Top cover of a robotic mower, 5,000 a year, for sun and rain. Datum: ground under the mower's middle; x travel, y across, z up, in mm.

- Chassis: a 4 mm sponge cord lies at z 151 on a 300 × 232 rounded rectangle and needs 30% squeeze. Six lugs with tops at z 151, at x ±161, y 0 and ±80, take 4.2 mm screws from below.
- Wheels: axles at x ±82.5, z 87, filling |y| 147 to 177. They are 174 across at the lug tips, which lie within |y| 151 to 173.
- Two handles seat at z 176, at (±126, ±104) and (±120, ±141). Their bars pass at z 220, |y| 133 to 156; fingers need 50 below them.
- A 111 mm round keypad film lies in the middle, round a 43 mm stop button. The button has four guide posts at (±5.5, ±6.7), a stem in the middle and a sealing ring on a 27 mm collar.
- A key board hangs under the film on four 2.9 mm screws at (±30, ±20), its top at z 190.2. Its keys stand at (±40, 0), its lamps at (±27, 0) and (0, -33).
- Bumpers snap in at both ends with 5 mm studs at z 73, y 0, ±66, ±126, ±161.
- Lifting puts 98 N through the two handles, sometimes through one.

Stay within 500 × 450 × 250.

The cover has to seal, carry the lifted mower and look good for years in the sun. ASA holds its colour outdoors, and one injection moulding gives the dome, seats and bosses together.

The wall is 3 mm. A rib runs round the underside and ends at z 153.8, so it presses the 4 mm cord to 2.8 mm. Six bosses land on the chassis lugs; lifting by both handles puts 98 / 6 = 16 N on each. A lift by one handle loads the near ones harder and is to be tested. The rib is 2.2 mm at its tip but, with draft, nearly as thick as the wall at its root. Against sink marks a rib should have at most some 60% of the wall, 1.8 mm, so a line is likely to show on a glossy face. I keep the root radii to 1 mm to lessen it, and the mould needs a fine grain on the outer face, the keypad's floor apart, to hide it.

Under each handle the surface dips to about z 164, which leaves some 56 mm for fingers at the middle and less to either side if the bars pass at z 220. That misses the need: there are 50 mm over only the middle 28 mm, and 40 mm out, at the edge of a hand, just 35 mm. The valley can't sink to make up for it: 40 mm out it would have to drop from z 182 to z 167, and its 3 mm wall would then clear the wheels' lugs, at z 163, by only 1 mm. So I ask the handles' designer to raise the bars by 18 mm, to z 238 at the middle and at least z 232 at 40 mm out, which gives 50 mm over a hand's 80 mm; their tops then lie at z 243, within the 250. Without that rise the need is missed. The feet stay where they are, and the pockets here, drawn to a lower arch, clear the higher bars too. The skirts lean 2° for release and are cut away in arches at the wheels. The bumper holes lie across the draw, so a slide at each end forms them. The keypad sits in a recess with a flat floor at z 203.5, where the film can bond.

The part in build123d (millimetres):

```python
"""Shell."""

import functools
import math
from build123d import *

WALL, SHELL_EDGE, RAIL_FOOT = 3, 66, 48
CROWN = [(0, 0, 207.5), (60, 0, 206), (109, 0, 203.5), (163, 0, 195), (211, 0, 151), (214, 0, 100), (216, 0, 48)]
PANEL_EDGE = [(0, 87, 206.5), (60, 87, 205), (111, 87, 202.5), (161, 92, 195), (205, 100, 150), (208.5, 104, 98), (210.5, 107, 48)]
BAND_ROOT = [(0, 93, 189), (56, 90, 200), (109, 89, 198.5), (156, 94, 194), (201, 102, 147), (204.5, 106, 97), (206.5, 109, 48)]
BAND_EDGE = [(0, 127, 185), (59, 132, 196.5), (111, 131, 196.5), (153, 134, 194), (199, 140, 144), (200.5, 144, 95), (202.5, 147, 48)]
FENDER_ROOT = [(0, 134, 164), (61, 135, 191), (111, 133, 191.5), (150, 136, 190), (194, 142, 141), (196, 146, 94), (198, 149, 48)]
FENDER_EDGE = [(0, 160), (62, 187), (109, 187), (150, 189), (188, 139), (188, 89), (190, 48)]  # x, z on the skirt
SKIRT_Y, SKIRT_DRAFT = 181, 2
EDGE_ROUNDS, FENDER_ROUND = (1.6, 0.8, 1.6, 0.8), 6
ARCH_TIP, ARCH_KNEE = 135.5, (61, 172.5)
ARCH = [(82, 172.5), (110, 167.5), (133, 155.3), (151, 138), (162, 117), (166.3, 98), (168.5, SHELL_EDGE)]
SHELL_SCREWS = [(sx * 161, y) for sx in (-1, 1) for y in (-80, 0, 80)]
SHELL_CORNER_R, SHELL_ROOT_R = 1.5, 1  # the roots of rib and bosses are kept small, so that the outer face sinks less
PAD_D, PAD_Z, PAD_BLEND, OVERLAY_T = 111, 203.5, 2.5, 0.2
KEYS, LAMPS = [(-40, 0), (40, 0)], [(-27, 0), (27, 0), (0, -33)]
KEY_WELL_D, KEY_WELL_DEPTH, KEY_H, KEY_GAP, LAMP_WINDOW_D = 18, 1.2, 13, 0.3, 7
CAP_TOP = 212.3
CAP_WALL = 2
CAP_POSTS = [(x, y) for x in (-5.5, 5.5) for y in (-6.7, 6.7)]
COLLAR_R = 13.5
COLLAR_GAP = 2.4
RETAINER_Z = PAD_Z - WALL
BOARD_T = 1.6
KEY_BOARD_Z = PAD_Z - KEY_GAP - KEY_H - BOARD_T
KEY_BOARD_SCREWS = [(x, y) for x in (-30, 30) for y in (-20, 20)]
BOW_Y, BOW_WIDTH, BOW_TOP, BOW_T, BOW_FALL = 133, 23, 225, 4.2, 5.5  # the arch that shapes the pockets; bars with their tops at z 243 clear it
FOOT_HEEL, FOOT_TOE = (110, 194), (146, 180)  # x, z of the foot's top face
FOOT_PLAN = [(109.5, BOW_Y), (116, 92.5), (138.5, 95), (132, 138), (127, BOW_Y + BOW_WIDTH)]
HANDLE_SCREWS, HANDLE_SEAT, HANDLE_UNDER, HANDLE_BOSS_R = [(126, 104), (120, 141)], 176, 172.5, 5
FOOT_GAP = 0.5  # under the feet, so that the bosses seat first
CORD = 1.5
GLAND = 1.15
SMALL_RING = 4.5
STUDS_Y, STUD_Z, STUD_D = (-161, -126, -66, 0, 66, 126, 161), 73, 5
LUG_Z = 151
SEAL_X, SEAL_Y, SEAL_R, SEAL_D, RIB_TIP = 150, 116, 16, 4, 2.2
RIB_Z = LUG_Z + 0.7 * SEAL_D


def slope(degrees):
    return math.tan(math.radians(degrees))


def flipped(points, sx=1, sy=1):
    return [Vector(p.X * sx, p.Y * sy, p.Z) for p in points]


def toward(rail, other, distance):
    """The rail moved so far toward its neighbour, where a rounded edge begins."""
    return [p + (q - p) * min(distance / (q - p).length, 0.42) for p, q in zip(rail, other)]


def sunk(rail, depth, inward=0.0):
    """A rail moved square to its arch by depth, and toward the middle by inward."""
    normals = [Vector(a.Z - b.Z, 0, b.X - a.X).normalized() for a, b in zip(rail, rail[1:])]
    ways = [Vector(0, 0, 1 / normals[0].Z), *((m + n) / (1 + m.dot(n)) for m, n in zip(normals, normals[1:])), Vector(1, 0, 0)]
    return [p - way * depth - Vector(0, inward, 0) for p, way in zip(rail, ways)]


def closed(faces):
    solid = Solid(Shell(faces))
    return solid.fix() if solid.volume > 0 else Solid(solid.wrapped.Reversed()).fix()


@functools.cache
def dome(depth=0.0):
    """The solid under the shell's outer face, or under a face that lies depth inside it: middle panel, two stepped bands a side, V valleys and flat skirts."""
    def rail(points, level=False):
        middle, knee, *arch = map(Vector, points)
        between = (middle + knee) / 2
        return [middle, Vector(between.X, between.Y, middle.Z) if level else between, knee, *arch]

    def on_skirt(points):
        return [Vector(p.X, SKIRT_Y - depth - (p.Z - SHELL_EDGE) * slope(SKIRT_DRAFT), p.Z) for p in points]

    crown = sunk(rail(CROWN, True), depth)
    creases = [sunk(rail(r, r is PANEL_EDGE), depth, 0.75 * depth) for r in (PANEL_EDGE, BAND_ROOT, BAND_EDGE, FENDER_ROOT)]
    fender = on_skirt(sunk(rail([(x, 0, z) for x, z in FENDER_EDGE]), depth))
    skirt = on_skirt(sunk(fender, FENDER_ROUND - 0.8 * depth))
    rails = [[2 * c - Vector(e.X, 0, e.Z) for c, e in zip(crown, creases[0])], *creases, fender]
    rounds = [[toward(r, before, size), r, toward(r, after, size)] for before, r, after, size in zip(rails, rails[1:], rails[2:], EDGE_ROUNDS)]
    rounds.append([toward(fender, creases[-1], FENDER_ROUND - 0.8 * depth), fender, skirt])
    strips = [*rounds, *([a[-1], b[0]] for a, b in zip(rounds, rounds[1:]))]
    strips += [[flipped(r, sy=-1) for r in strip] for strip in strips]
    strips.append([flipped(rounds[0][0], sy=-1), rails[0], rounds[0][0]])
    parts = (slice(0, 3), slice(2, None))
    faces = [Face.make_bezier_surface([flipped(r[part], sx) for r in strip]) for strip in strips for part in parts for sx in (1, -1)]
    for sy in (1, -1):
        edges = [Edge.make_bezier(*flipped(skirt[part], sx, sy)) for part in parts for sx in (1, -1)]
        faces.append(Face(Wire([*edges, Edge.make_line(*(flipped(skirt, sx, sy)[-1] for sx in (1, -1)))])))
    foot = [e for f in faces for e in f.edges() if all(abs((e @ t).Z - RAIL_FOOT) < 1e-4 for t in (0, 0.5, 1))]
    return closed([*faces, Face(Wire(foot))])


def dome_x(y, z, depth):
    """Where the dome's end lies at that place."""
    return max(p.X for p, _ in dome(depth).find_intersection_points(Axis((0, y, z), (1, 0, 0))))


def cone(radius, z0, z1, draft, at=(0, 0)):
    """A round boss or hole from z0, where it has that radius, narrowing toward z1."""
    high, base = abs(z1 - z0), Plane((*at, z0), z_dir=(0, 0, z1 - z0))
    return Solid.make_cone(radius, radius - high * slope(draft), high, base) if draft else Solid.make_cylinder(radius, high, base)


def both_ends(places):
    return [(sx * x, sy * y) for x, y in places for sx in (1, -1) for sy in (1, -1)]


def gland(bore, face, way, at):
    """The groove of an O-ring, sunk into a face toward +z or -z."""
    return cone(bore / 2 + CORD + 0.25, face, face + way * GLAND, 2, at)


def turned(profile):
    """A solid of revolution about z from (r, z) corners; a third size rounds that corner."""
    with BuildPart() as p:
        with BuildSketch(Plane.XZ) as section:
            Polygon(*(corner[:2] for corner in profile), align=None)
            for r, z, radius in (corner for corner in profile if len(corner) == 3):
                fillet(section.vertices().sort_by_distance((r, z, 0))[0], radius)
        revolve(axis=Axis.Z)
    return p.part


def drafted_box(x, y, radius, z0, z1, grow):
    """A box with round corners, of half sizes x and y at z0, whose sides stand out by grow at z1."""
    wide, narrow, more = (z1, z0, grow) if grow > 0 else (z0, z1, 0)
    with BuildPart() as p:
        with BuildSketch(Plane((0, 0, wide), x_dir=(1, 0, 0), z_dir=(0, 0, narrow - wide))):
            RectangleRounded(2 * (x + more), 2 * (y + more), radius + more)
        extrude(amount=abs(z1 - z0), taper=math.degrees(math.atan(abs(grow / (z1 - z0)))))
    return p.part


def above_bow(drop):
    """All that lies above the handle's top face, lowered by drop."""
    (hx, hz), (tx, tz) = FOOT_HEEL, FOOT_TOE
    lower = drop * math.hypot(1, (hz - tz) / (tx - hx))
    way = Vector(0, 1, -slope(BOW_FALL))
    with BuildPart() as p:
        with BuildSketch(Plane(Vector(0, BOW_Y, 0) - way * 60, x_dir=(1, 0, 0), z_dir=(0, -1, 0))) as side:
            with BuildLine():
                ThreePointArc((-hx, hz - lower), (0, BOW_TOP - drop), (hx, hz - lower))
                Polyline((hx, hz - lower), (tx, tz - lower), (tx + 14, tz - lower - 2), (tx + 14, 260), (-tx - 14, 260), (-tx - 14, tz - lower - 2), (-tx, tz - lower), (-hx, hz - lower))
            make_face()
            fillet(side.vertices().filter_by(lambda v: abs(abs(v.X) - hx) < 0.01), 45)
        extrude(amount=110, dir=way)
    return p.part


def grown(corners, by):
    """The corners of an outline that runs counter-clockwise, moved outward."""
    points = [Vector(*c) for c in corners]
    normals = [Vector(b.Y - a.Y, a.X - b.X).normalized() for a, b in zip(points, points[1:] + points[:1])]
    return [tuple(p + (m + n) * (by / (1 + m.dot(n))))[:2] for p, m, n in zip(points, normals[-1:] + normals, normals)]


def handle_plan(grow, draft):
    """The handle's outline from above, as a drafted prism."""
    with BuildPart() as p:
        for z, by in ((170, grow), (230, grow - 60 * slope(draft))):
            with BuildSketch(Plane.XY.offset(z)) as plan:
                Polygon(*grown([*FOOT_PLAN, *[(-x, y) for x, y in FOOT_PLAN[::-1]]], by), align=None)
                fillet(plan.vertices().filter_by(lambda v: BOW_Y - 10 < v.Y < BOW_Y + 2 and abs(v.X) < 120), 1.6)
                fillet(plan.vertices().filter_by(lambda v: v.Y > BOW_Y + 3), 9 + by)
                fillet(plan.vertices().filter_by(lambda v: v.Y < 100), 2.2 + by)
        loft(ruled=True)
    return p.part


@functools.cache
def below_shell():
    """All that lies under the shell's lower edge, wheel arches included."""
    with BuildPart() as p:
        with BuildSketch(Plane.XZ) as side:
            with BuildLine():
                Polyline((0, 20), (0, ARCH_TIP), ARCH_KNEE, ARCH[0])
                Spline(*ARCH, tangents=((1, 0), (slope(3.5), -1)))
                Polyline(ARCH[-1], (260, SHELL_EDGE), (260, 20), (0, 20))
            make_face()
            mirror(about=Plane.YZ)
            fillet(side.vertices().filter_by(lambda v: abs(v.X) < 0.01 and v.Y > 100), 7)
            fillet(side.vertices().filter_by(lambda v: abs(abs(v.X) - ARCH_KNEE[0]) < 0.01), 12)
        extrude(amount=225, both=True)
        with Locations((0, 0, SHELL_EDGE)):
            Box(400, 2 * (SEAL_Y + 10), 200, align=(Align.CENTER, Align.CENTER, Align.MIN), mode=Mode.SUBTRACT)
    return p.part


COLLAR_TOP = CAP_TOP - CAP_WALL - COLLAR_GAP


@functools.cache
def shell_outside():
    """The dome with the keypad's recess, the wells that its film sinks into at the keys, the collar for the stop button's seal, and the pockets and wells of the handles' feet."""
    pocket = handle_plan(0.4, -1) & above_bow(BOW_T + FOOT_GAP)
    with BuildPart() as p:
        add(dome())
        add(cone(PAD_D / 2 + 0.3 + 8 * slope(14), PAD_Z + 8, PAD_Z, 14), mode=Mode.SUBTRACT)
        fillet(p.faces().filter_by(GeomType.CONE).edges().filter_by(lambda e: e.bounding_box().min.Z > PAD_Z + 1), PAD_BLEND)
        add([cone(KEY_WELL_D / 2, PAD_Z, PAD_Z - KEY_WELL_DEPTH, 20, at) for at in KEYS], mode=Mode.SUBTRACT)
        add([cone(LAMP_WINDOW_D / 2 + 0.2, PAD_Z, PAD_Z - OVERLAY_T, 10, at) for at in LAMPS], mode=Mode.SUBTRACT)
        add(turned([(COLLAR_R - 1.6, PAD_Z), (COLLAR_R, PAD_Z), (COLLAR_R - 0.06, COLLAR_TOP), (COLLAR_R - 1.5, COLLAR_TOP)]))
        add([pocket, pocket.rotate(Axis.Z, 180)], mode=Mode.SUBTRACT)
        add([cone(HANDLE_BOSS_R + 0.7 + 22 * slope(1), HANDLE_SEAT + 22, HANDLE_SEAT, 1, at) for at in both_ends(HANDLE_SCREWS)], mode=Mode.SUBTRACT)
        add([gland(SMALL_RING, HANDLE_SEAT, -1, at) for at in both_ends(HANDLE_SCREWS)], mode=Mode.SUBTRACT)
    return p.part


@functools.cache
def shell_room():
    """The room under the shell, less what hangs into it: pads, the sealing rib and screw bosses, with their roots rounded."""
    pad = handle_plan(2.8, -1) & above_bow(BOW_T + FOOT_GAP + 2.6)
    under_pad = PAD_Z - WALL
    rib = drafted_box(SEAL_X + RIB_TIP / 2, SEAL_Y + RIB_TIP / 2, SEAL_R + RIB_TIP / 2, RIB_Z, RIB_Z + 55, 55 * slope(0.55))
    rib -= drafted_box(SEAL_X - RIB_TIP / 2, SEAL_Y - RIB_TIP / 2, SEAL_R - RIB_TIP / 2, RIB_Z, RIB_Z + 55, -55 * slope(0.55))
    pilots = dome(WALL) & Compound([cone(1.75, LUG_Z, LUG_Z + 31, 0.55, at) for at in SHELL_SCREWS])
    with BuildPart() as p:
        add(dome(WALL))
        add(cone(PAD_D / 2 + 2.7 + 10 * slope(14), under_pad + 10, under_pad, 14), mode=Mode.SUBTRACT)
        fillet(p.edges(Select.NEW), SHELL_CORNER_R)
        add([pad, pad.rotate(Axis.Z, 180)], mode=Mode.SUBTRACT)
        add([rib, *(cone(HANDLE_BOSS_R + 3.2, HANDLE_SEAT + 20, HANDLE_UNDER, 1, at) for at in both_ends(HANDLE_SCREWS)),
             *(cone(4.5, LUG_Z + 30, LUG_Z, 0.55, at) for at in SHELL_SCREWS), *(cone(3.3, PAD_Z, KEY_BOARD_Z + BOARD_T, 1, at) for at in KEY_BOARD_SCREWS)], mode=Mode.SUBTRACT)
        fillet(p.edges(Select.NEW), SHELL_ROOT_R)
        add([*pilots.solids(), *(cone(1.2, KEY_BOARD_Z + BOARD_T, under_pad, 0.55, at) for at in KEY_BOARD_SCREWS)])
    return p.part


def shell_holes():
    """Holes for the keys, lamps, stop cap posts and handle screws."""
    return [*(cone(2.6, PAD_Z + 1, PAD_Z - WALL - 1, 1, at) for at in KEYS), *(cone(1.75, PAD_Z + 1, PAD_Z - WALL - 1, 1, at) for at in LAMPS),
            *(cone(3.1, PAD_Z + 1, RETAINER_Z - 1, 0.6, at) for at in CAP_POSTS), *(cone(2.5, HANDLE_SEAT + 1, HANDLE_UNDER - 1.5, 1, at) for at in both_ends(HANDLE_SCREWS))]


def stud_holes(sx):
    """Holes behind a bumper, for its studs."""
    return [Solid.make_cone(STUD_D / 2 + 0.1, STUD_D / 2, 10, Plane((sx * (dome_x(y, STUD_Z, 0) + 4), y, STUD_Z), z_dir=(-sx, 0, 0))) for y in STUDS_Y]


STEM_HOLE = 5.5

with BuildPart() as p:
    add(shell_outside())
    add(below_shell(), mode=Mode.SUBTRACT)
    add(shell_room(), mode=Mode.SUBTRACT)
    add([*shell_holes(), *stud_holes(1), *stud_holes(-1)], mode=Mode.SUBTRACT)
    with Locations((0, 0, PAD_Z)):
        Hole(STEM_HOLE / 2, WALL + 1)

result = p.part
```
